On the 35 mm end of a robot's elbow pin, this piece keeps two bearings apart and gives two seals a surface to run on. Measured outward from the elbow bearing's end face, the next bearing's inner ring begins at 28 mm; the first ring has a 50 mm bore and may be touched up to 57 mm diameter. A seal with a 55 mm lip sits at 5 to 12 mm, in the arm's cap. Another with a 45 mm lip sits at 19 to 27 mm, in a plate that is slid on later from outside. An end screw clamps the whole stack. Both seals swing to and fro in carton dust, the faster one at up to 220 deg/s, and 200 are needed yearly.

One stepped sleeve does both jobs, so there is no joint between the seals for grease to escape through. It is 55 mm across for the first 11 mm, narrows to 51 mm at 15, and is 45 mm from there to 28. The step falls between the two seals, and the thin end points outward, so the plate's seal slides over it without touching the larger diameter.

At 55 mm the inner end still overlaps the 50 mm bearing bore, so it presses on the ring, and it stays under the 57 mm limit.

Seal lips with dust under them cut grooves in soft steel. 42CrMo4 is therefore turned, hardened and ground on both running diameters. The 35 mm bore slides on the pin. The thin end enters the plate's seal from the back of its lip, where the 0.5 mm chamfer will do once its edges, still sharp in the model, are rounded.

The arm's seal is pushed over the 55 mm step lip first, and there a 0.5 mm chamfer would narrow the edge only to 54 mm, which can fold or cut the lip. That edge therefore has a lead-in cone 4 mm long, from 55 mm across at 11 mm to 51 mm at the step. The cone is polished, and its edges are rounded too. The lip runs at about 7 mm, clear of the cone.

CAD program (CadQuery, mm):

```python
"""Elbow sleeve."""

import cadquery as cq

MAIN = dict(bore=35, wide=18, rib=8, seal=(45, 68, 8))
HEAVY = dict(wide=20, abut=72, cap_t=10)
SLEEVE_SEAL = (55, HEAVY["abut"], 7)  # in the elbow's near cap
SLEEVE_NOSE = (4, 2)  # length and depth of the lead-in cone that opens this seal's lip; polished, edges rounded
CAP_SPIGOT = 3
FORK_RING = 12
ELBOW_CENTRE = 52

ELBOW_FACE = ELBOW_CENTRE + FORK_RING + HEAVY["wide"] + CAP_SPIGOT
PLATE_FACE = 159

ELBOW_BEARINGS = ELBOW_FACE - CAP_SPIGOT
PLATE_BEARINGS = PLATE_FACE - CAP_SPIGOT

top = PLATE_BEARINGS - 2 * MAIN["wide"] - MAIN["rib"] - ELBOW_BEARINGS
r, end, (long, deep) = SLEEVE_SEAL[0] / 2, CAP_SPIGOT + HEAVY["cap_t"] + 2, SLEEVE_NOSE
neck = MAIN["seal"][0] / 2
bore = MAIN["bore"] / 2
edge = 0.5

# half section (r, z), turned about z
result = (
    cq.Workplane("XZ")
    .polyline([
        (bore + edge, 0),
        (r - edge, 0),
        (r, edge),
        (r, end - long),
        (r - deep, end),  # the cone, in place of the step's chamfer
        (neck, end),
        (neck, top - edge),
        (neck - edge, top),
        (bore + edge, top),
        (bore, top - edge),
        (bore, edge),
    ])
    .close()
    .revolve(360, (0, 0, 0), (0, 1, 0))
)
```
